- Purpose: keep a loose battery plug and its lead from hanging out of a hovercraft's belly, and shield two live, unfused solder pads from whatever lies on the floor.
- Datum: underside of the base deck, y aft from the hull origin. The floor is 5 mm below.
- The bay in that deck is 37 mm wide and ends at y = 70.
- Battery plug pair: 9 mm across the hull, 6.2 along it, centred at y = 64.6, lying on this part.
- Live pads: x = ±2, y = 59.3, 1.2 mm above the datum.
- Two motor plugs hang beside them, inner faces at x = ±4.4, rear ends at y = 57.2. They must stay reachable.
- Fin roots begin at x = ±21.5; the cushion's rear wall is at y = 73.
- Motor leads pass underneath.
- Load: under 1 g of plug and wire.
- 3,000 a year.

A thin insulating sheet does both jobs, so the cover is 0.5 mm PET, die-cut. It leaves 4.5 mm to the floor for the motor leads below it.

The main panel is 42 mm wide, from y = 61 to 72.5. It laps the bay's edge by 2.5 mm at each side and at the rear for glue, and stays 0.5 mm clear of the fin roots and the cushion's wall. Its front edge stops 3.8 mm behind the motor plugs, so they can still be pulled.

The live pads lie ahead of that edge. A tongue reaches forward under them to y = 53.5, almost 6 mm past their centres. It is 8 mm wide because the motor plugs leave only 8.8 mm between them. All corners have a 0.5 mm radius.

The part in FreeCAD (millimetres):

```python
"""Bay cover. Keeps the battery lead, its pads and its plug off the floor.

x and y are the hull's. z = 0 is the sheet's underside, 0.5 mm below the base deck's underside."""

import FreeCAD as App
import Part
from FreeCAD import Vector

TIP_R = 0.5  # pointed corners
FILM_T = 0.5  # PET sheet
COVER_W, COVER_FRONT, COVER_REAR = 42, 61, 72.5  # floor of the bay's after end
TONGUE_W, TONGUE_FRONT = 8, 53.5  # it reaches forward under the unfused battery pads

cover = Part.makeBox(COVER_W, COVER_REAR - COVER_FRONT, FILM_T, Vector(-COVER_W / 2, COVER_FRONT, 0))
tongue = Part.makeBox(TONGUE_W, COVER_REAR - TONGUE_FRONT, FILM_T, Vector(-TONGUE_W / 2, TONGUE_FRONT, 0))
cover = cover.fuse(tongue).removeSplitter()
corners = [e for e in cover.Edges if e.BoundBox.ZLength > FILM_T / 2]
cover = cover.makeFillet(TIP_R, corners)

result = cover
Part.show(result)
```
